- Ties the two cheeks of a wheelchair carrier together where the folding stays of its ramps pivot.
- Datum: the carrier's centreline.
- Cheeks: 12 mm plates, inner faces at ±165 mm, each with a 10.2 mm hole on the rod's axis.
- Pivots: shoulder screws, 10 mm shoulder × 25 mm with a 13 mm M8 thread, put in from outside. Their shoulders end at ±152 mm.
- On each shoulder, inboard of the cheek, turn a spacer, a 5 mm stay link centred at ±156.6 mm and a 20 mm washer. The rod must hold this stack.
- Pull of each stay: 1.7 kN, from 150 N m on a ramp at an 87 mm lever.
- The column's front sheet lies 18 mm behind the axis.
- Plan for 300 a year, used indoors.

Without a rod each pivot would hang from a 12 mm cheek alone. This one runs right through both cheeks as one beam, and the stays turn on its ends.

Each stay pulls about 14.4 mm inboard of the cheek's middle, which puts 1.7 kN × 14.4 mm = 24.5 N m into the rod. At 10 mm diameter that is about 250 MPa at every loading. Bright-drawn C45 of this size yields above 500 MPa. The rod bows by up to 3 mm under this load, away from the front sheet.

The rod takes the place of the brief's shoulder screws, because their joint with a shorter rod between the cheeks would be too weak. The screw's M8 thread would take the same 24.5 N m on a 6.5 mm core, which is about 920 MPa at every loading, and even a class 12.9 screw yields at 1080 MPa. Tightening can't spare it: to stay shut, the shoulder's 1 mm wide seat would press on the C45 with about 850 MPa.

The pivots' designer is asked for an M6 × 10 screw and an 18 mm washer in each end instead, and for a steel tube round the rod, 14 mm in diameter and 304 mm long with a 1.5 mm wall. The tube's ends hold the stacks at ±152 mm, and it stays over 10 mm clear of the front sheet.

The rod is bright bar, so its outside needs no turning. It is faced to 354 mm, flush with the cheeks' outer faces, which makes the end washers seat on it and leaves the links free to turn. Both ends are tapped M6, 10 mm deep. Thread and core hole end within the cheek's 12 mm, so the rod is solid where the stays pull. Zinc plating finishes it.

The model, in build123d:

```python
"""Cross rod."""

import functools
import math
from build123d import *

def sin(degrees):
    return math.sin(math.radians(degrees))


def cos(degrees):
    return math.cos(math.radians(degrees))


PITCH = {3: 0.5, 4: 0.7, 5: 0.8, 6: 1, 8: 1.25, 10: 1.5, 12: 1.75, 16: 1.5}
LEAD_IN = 0.5
CHEEK_X = 165
CHEEK_T = 12
CROSS_ROD_D = 10
CROSS_ROD_THREAD = (6, 10)  # with its core hole, no deeper than the cheek
DOWN = Rot(180, 0, 0)
UNDER = (Align.CENTER, Align.CENTER, Align.MAX)
piece = functools.cache


def outline(*corners):
    """A face through corners (x, y) or (x, y, fillet radius)."""
    edges, ends = [], []
    for before, corner, after in zip(corners[-1:] + corners[:-1], corners, corners[1:] + corners[:1]):
        tip, radius = Vector(corner[:2]), corner[2] if len(corner) > 2 else 0
        back, on = (Vector(before[:2]) - tip).normalized(), (Vector(after[:2]) - tip).normalized()
        half = back.get_angle(on) / 2
        ends.append((tip + back * (radius * cos(half) / sin(half)), tip + (back + on).normalized() * (radius / sin(half) - radius), tip + on * (radius * cos(half) / sin(half)), radius))
    for (start, middle, end, radius), following in zip(ends, ends[1:] + ends[:1]):
        if radius:
            edges.append(Edge.make_three_point_arc(start, middle, end))
        if (following[0] - end).length > 1e-6:
            edges.append(Edge.make_line(end, following[0]))
    face = Face(Wire(edges))
    return face if face.normal_at().Z > 0 else -face


def half_section(outside, inside=None, edge=LEAD_IN):
    """Half the section of a turned piece. Each list is z, diameter, z, diameter ... z; outer corners are chamfered."""
    def side(steps):
        return [(steps[k] / 2, steps[k + end]) for k in range(1, len(steps), 2) for end in (-1, 1)]

    ring = side(outside) + side(inside or [outside[0], 0, outside[-1]])[::-1]
    corners = []
    for a, b, c in zip(ring[-1:] + ring[:-1], ring, ring[1:] + ring[:1]):
        back, on = Vector(a) - Vector(b), Vector(c) - Vector(b)
        if edge and b[0] > 0 and on.cross(back).Z > 0 and min(back.length, on.length) >= 2.5 * edge:
            corners += [tuple(Vector(b) + way.normalized() * edge)[:2] for way in (back, on)]
        else:
            corners.append(b)
    return Plane.XZ * outline(*corners)


def drilled(diameter, depth):
    """A hole down from each of the current locations."""
    Cylinder(diameter / 2, depth, align=UNDER, mode=Mode.SUBTRACT)


def tapped(size, depth):
    """A blind thread down from each of the current locations, with the core drill's run-out under it."""
    drilled(size, depth)
    drilled(round(size - PITCH[size], 1), depth + 2 * PITCH[size])


def tapped_rod(outside, size, depth):
    with BuildPart() as rod:
        revolve(half_section(outside), Axis.Z)
        with Locations(Pos(0, 0, outside[-1]), Pos(0, 0, outside[0]) * DOWN):
            tapped(size, depth)
    return rod.part


# The rod runs through both cheeks, and the stays turn on it
ROD_HALF = CHEEK_X + CHEEK_T


@piece
def make_cross_rod():
    return tapped_rod([-ROD_HALF, CROSS_ROD_D, ROD_HALF], *CROSS_ROD_THREAD)


result = make_cross_rod()
```
